Bare metal fingers would let a smooth or oily object slip. Each of a robot gripper's two fingers therefore needs a soft face.

- Finger: flat aluminium face, 26 mm wide and 31 mm long, that ends at the edge of a vee for pipes. The vee must stay free.
- An 8.1 mm slot for a moving bar comes in from the other end and stops 17 mm before the vee. As the jaws open, the bar swings out of the face there, but stays 24 mm from the vee.
- The bare faces open to 124 mm, and at least 110 mm must remain.
- Grip: 200 N, 267 N at peak. With 200 N on each side, 5 kg must not slide.
- Oil, fuel, rain; worn pads are replaced by the user's workshop.
- 120 a year.

To hold 5 kg between two faces pressed with 200 N takes a friction of 49 / 400 = 0.12. Rubber gives several times that on dry surfaces, which leaves something for wet and oily ones. NBR withstands oil and fuel.

Thickness costs opening twice over. At 2 mm the rubber still settles round small bumps, and 120 mm of opening remain.

The pad is a plain rectangle, 21 × 26 mm with 2 mm corners, cut from sheet. No mould is needed, and a workshop can cut a new one with a knife. It covers the finger's full width and stops 1 mm before the vee. Its other end bridges the last 5 mm of the slot, where the bar doesn't reach it.

At the 267 N peak the pressure is 267 / 546 mm² = 0.5 MPa. The pad is glued on, and the grip itself presses it to the finger.

CAD program (OpenSCAD, mm):

```openscad
// Grip pad, drawn in place on the finger: x runs from the finger's rear hinge toward its tip, and z across its width.
//
// The finger's flat face lies at y = -19.3, the slot ends at x = 38 and the vee begins at x = 55.

$fn = 96;

guide_offset = [30, -14];
finger_half = 13;
finger_inside = -19.3;
grip_pad_t = 2;
groove_x = 73;
groove_half = 18;
corner_r = 2;

module rect(u0, u1, v0, v1, r) {
    offset(r = r)
        translate([u0 + r, v0 + r])
            square([u1 - u0 - 2 * r, v1 - v0 - 2 * r]);
}

translate([0, finger_inside, 0])
    rotate([90, 0, 0])
        linear_extrude(height = grip_pad_t)
            rect(guide_offset[0] + 3, groove_x - groove_half - 1, -finger_half, finger_half, corner_r);
```
